This buoyancy block sits on an underwater robot's lid and must lift at least 70 N in water, at depths to 27.4 m. Positions are from the hull's middle, heights from the floor. The lid is 230 mm wide, with its roof at 448 mm and its shoulders rounded 32 mm. Six M6 threads lie at x -190, -22 and 146, y ±30, in recesses 2 mm deep; sleeves 11 mm across and 35 mm long, with a head of 16.6 x 3 mm, take the clamping. Two side blocks are bonded on below 395 mm, on 8 mm pins at x -205 and 35, y ±150. Lifting ropes rise at x -90 and 250, y ±154; taut, with the robot's 120 kg on the four, they lean inward from 156 mm up and meet over the hull's middle, 1226 mm up. Vertical thrusters begin at x ±257. Everything must pass a 610 mm hole centred 220 mm up. Six a year.

The hole sets the outside: two arcs of 190 mm radius beside a flat top 120 mm wide, 500 mm up. That reaches 298 mm from the hole's centre. The block runs from x -234 to 242, clear of the thrusters. Less its openings it holds about 10 litres, and at 150 kg/m³ it lifts 10 x 0.85 x 9.81 = 83 N.

I mill it from a sawn block of rigid closed-cell foam and paint it; six a year don't pay for a mould. The hollow underneath clears the lid's roof by 2 mm.

Each side has a window and an end notch for the ropes. Only 10 mm of foam would stand between these and the hollow, and it would break, so I cut it away up to 425 mm. The sleeves' heads bear on steps 22 mm below the top, which keeps the screws out of the ropes' way. Edges are rounded 3 mm against chipping.

Taut, the ropes don't clear the foam. At the inner edge of the windows and notches, 488 mm up, a straight rope would lie at y 154 x 738 / 1070 = 106 mm, but the opening only begins at 127. Each rope bends round that edge and would chafe through the paint into the foam. The two at x -90 are nearer the middle and carry 250 / 340 of the weight, 433 N each; they press on the edge with about 40 N each, the two at x 250 with about 15 N. So before painting I lay a 1 mm skin of glass cloth and epoxy on the inner walls of all four openings, their corners and 30 mm of the top beside them. That is about 0.04 m² and 70 g, and takes 0.3 N off the lift. The model below shows the foam as milled, without this skin. Wider openings would be no cure: the ropes would then lie on the hull's flange, whose edge stands at y 133, 352 mm up, where a straight rope comes in to 126.

The part in CadQuery (millimetres):

```python
"""Foam crown."""

import math

import cadquery as cq

SIDES = (-1, 1)
SPLIT = 340
ROOF = 448
FOAM_X, FOAM_R, FOAM_FLAT, FOAM_TOP = (-234, 242), 190, 60, 500  # two arcs, each beside the flat top
FOAM_SEAM = 395
FOAM_EDGE = 3
CROWN_END = 228
FOAM_IN = 117
FOAM_IN_R = 36
FOAM_ROOF = ROOF + 2
WINDOW_X, NOTCH_X, WINDOW_Y, WINDOW_R, WINDOW_LINTEL, ROPE_WAY = (-148, -48), 152, (127, 205), 22, 425, 160
FOAM_SCREWS = [(x, y) for x in (-190, -22, 146) for y in (-30, 30)]
FOAM_DOWELS, FOAM_DOWEL = [(-205, 150), (35, 150)], (8, 30)
SLEEVE_D, SLEEVE_HEAD, SLEEVE_L, SLEEVE_LIP, SLEEVE_SEAT = 11, 16.6, 35, 3, ROOF - 2


def span(xs, ys, zs):
    """A block between two x, two y and two z."""
    size = [abs(b - a) for a, b in (xs, ys, zs)]
    return cq.Workplane("XY").box(*size).translate((sum(xs) / 2, sum(ys) / 2, sum(zs) / 2))


def foam_windows(top, inner=WINDOW_Y[0]):
    windows = cq.Workplane("XY")
    for s in SIDES:
        for xs in (WINDOW_X, (NOTCH_X, FOAM_X[1] + 2 * WINDOW_R)):
            window = span(xs, (s * inner, s * WINDOW_Y[1]), (FOAM_SEAM, top))
            windows = windows.add(window.edges("|Z").fillet(WINDOW_R))
    return windows.combine()


def crown_nose():
    return span((CROWN_END, FOAM_X[1] + 2 * WINDOW_R), (-ROPE_WAY, ROPE_WAY), (FOAM_SEAM, FOAM_TOP))


def foam_rim(edge):
    """Whether an edge bounds the arched outside, but for its bonded seam."""
    outside = all(
        abs(math.hypot(max(abs(p.y) - FOAM_FLAT, 0), p.z - (FOAM_TOP - FOAM_R)) - FOAM_R) < 0.01
        for p in edge.positions([0, 0.5, 1])
    )
    c = edge.Center()
    beside_flat = abs(abs(c.y) - FOAM_FLAT) < 0.01
    return outside and not beside_flat and abs(c.z - FOAM_SEAM) > 0.01


tunnel = span(FOAM_X, (-FOAM_IN, FOAM_IN), (SPLIT, FOAM_ROOF)).edges("|X").fillet(FOAM_IN_R)
crown = (
    cq.Workplane("YZ", origin=(FOAM_X[0], 0, FOAM_TOP - FOAM_R))
    .slot2D(2 * (FOAM_FLAT + FOAM_R), 2 * FOAM_R)
    .extrude(FOAM_X[1] - FOAM_X[0])
    .intersect(span((FOAM_X[0] - 1, FOAM_X[1] + 1), (-2 * FOAM_R, 2 * FOAM_R), (FOAM_SEAM, FOAM_TOP + 1)))
    .cut(tunnel)
    .cut(foam_windows(FOAM_TOP).union(crown_nose()))  # the taut ropes bear on their inner edges, on 1 mm of glass cloth and epoxy
    .cut(foam_windows(WINDOW_LINTEL, FOAM_IN - FOAM_IN_R))
)
crown = crown.edges().filter(foam_rim).fillet(FOAM_EDGE)
crown = (
    crown.copyWorkplane(cq.Workplane("XY", origin=(0, 0, FOAM_TOP)))
    .pushPoints(FOAM_SCREWS)
    .cboreHole(
        SLEEVE_D + 0.2,
        SLEEVE_HEAD + 0.4,
        FOAM_TOP - SLEEVE_SEAT - SLEEVE_L + SLEEVE_LIP,
        depth=FOAM_TOP - FOAM_ROOF,
    )
)
dowels = (
    cq.Workplane("XY", origin=(0, 0, FOAM_SEAM))
    .pushPoints([(x, s * y) for x, y in FOAM_DOWELS for s in SIDES])
    .circle((FOAM_DOWEL[0] + 0.1) / 2)
    .extrude(FOAM_DOWEL[1] / 2 + 1)
)

result = crown.cut(dowels)
```
